A cable drum in a prosthetic hand has a greased spiral spring inside. This part closes the drum's open end and carries one of its two bearings.

- The drum is aluminium. Its mouth has a recess 32 mm in diameter and 2.2 mm deep, with a 0.5 mm ledge at the bottom. The rim round it is 4 mm thick, but only 1.5 mm over two fifths of the way, and there a gap 2.8 mm wide for the spring's outer hook cuts right through it.
- A fixed plate stands 0.3 mm outside the mouth, and the drum turns past it. Nothing may stand proud.
- The bearing is a bronze bush, 7.53 mm outside and 2.2 mm long, on the drum's axis. It takes up to 400 N sideways when the cable pulls the drum against its stop.
- The spring's edges may brush the inner face but don't push on it.
- It is fitted once, after the spring, and turns with the drum.
- 600 a year are needed.

With 0.3 mm to the fixed plate there is no room for screw heads, and a 0.5 mm ledge can't take threads. The cover is therefore a plain disc pressed into the recess, as a clock's barrel is closed. The fixed plate stands behind it and would stop it from working out.

It is turned from 6061, like the drum, so both grow alike with heat and the press fit stays the same. The disc is 32.06 mm across, 0.06 mm over the recess. Even if the drum's rim took all of that stretch, it would see 0.06 / 32 × 70,000 = 130 MPa on average, about half its yield. Its 1.5 mm part would stretch more than its 4 mm part, and see about 130 / (0.4 + 0.6 × 1.5 / 4) = 210 MPa, three quarters of its yield. The rim can't pull tight across its gap, and on both sides of it only the drum's wall below backs the thin part. Most of the grip comes from the 4 mm part, which reaches round more than half the disc. The disc doesn't cover the gap, so a little grease may creep out there.

At 2.2 mm thick the cover ends flush with the mouth and supports the bush over nearly its full length. The bush is pressed into a 7.5 mm bore. Outside and bore have 0.3 mm chamfers on the inner side. The one on the outside leads the disc into the recess.

The part in CadQuery (millimetres):

```python
"""Drum cover. Pressed into the barrel like a clock's, over the greased spring; the fixed plate stands behind it. z = 0 is its outer face"""

import cadquery as cq

EDGE = 0.3  # edge break and lead-in
PRESS = 0.03  # the press fit's interference, on the radius
COVER_D, COVER_T = 32, 2.2
DRUM_BUSH_D = 7.5

COVER_R = COVER_D / 2 + PRESS

result = (
    cq.Workplane("XY")
    .circle(COVER_R)
    .circle(DRUM_BUSH_D / 2)
    .extrude(COVER_T)
    .faces(">Z")
    .edges()
    .chamfer(EDGE)
)
```
